I need the long member between shoulder and elbow of a hose arm. It runs inside a 160 mm air hose, so it should block little and weigh little. One per unit, 800 a year.

The pivots are 1,120 mm apart. At the shoulder, a tang 35.4 x 20 mm enters the member and ends 165 mm from the pivot. At the elbow, two cheeks 40 mm wide lie outside it, 25 mm apart, with a 35 x 20 mm filler between. Both ends are joined by 6 mm rivets at 95 and 145 mm from their pivot. The joint heads have a radius of 45 mm at the shoulder and 40 mm at the elbow.

A bracket welded on 925 mm from the shoulder takes a spring's 1,060 N pull toward the shoulder. Bending in the plane of the fold reaches about 60 N m there.

Both ends want a hollow member: something slides in, and something lies flat outside. A rectangular tube of 6061-T6 aluminium, 40 x 25 x 2 mm, does it with no more work than sawing and drilling. Its bore is 36 x 21 mm, an easy fit for the 35.4 x 20 tang.

The 40 mm side lies in the plane of the fold, where the bending is. The section modulus is 2,580 mm³, so 60 N m gives 23 MPa, and the spring's push adds 1,060 / 244 = 4 MPa. That is far below the roughly 100 MPa that this alloy keeps beside a weld, so the bracket can be welded on.

The tube is 970 mm long. It stops 75 mm short of each pivot, which leaves at least 30 mm to the joint heads. The four 6.1 mm rivet holes lie on the middle line of the 40 mm sides, where bending stress is lowest. The tube blocks 5% of the hose.

The model, in CadQuery:

```python
"""Lower link."""

import cadquery as cq

link_w = 25
link_h = 40
link_wall = 2
tube_start = 75
tang_rivets = [95, 145]
tang_hole = 6.1
lower_l = 1120

lower_rivets = tang_rivets + [lower_l - x for x in tang_rivets]

tube = (
    cq.Workplane("YZ", origin=(tube_start, 0, 0))
    .rect(link_h, link_w)
    .rect(link_h - 2 * link_wall, link_w - 2 * link_wall)
    .extrude(lower_l - 2 * tube_start)
)

rivet_holes = (
    cq.Workplane("XY")
    .pushPoints([(x, 0) for x in lower_rivets])
    .circle(tang_hole / 2)
    .extrude(link_w, both=True)
)

result = tube.cut(rivet_holes)
```
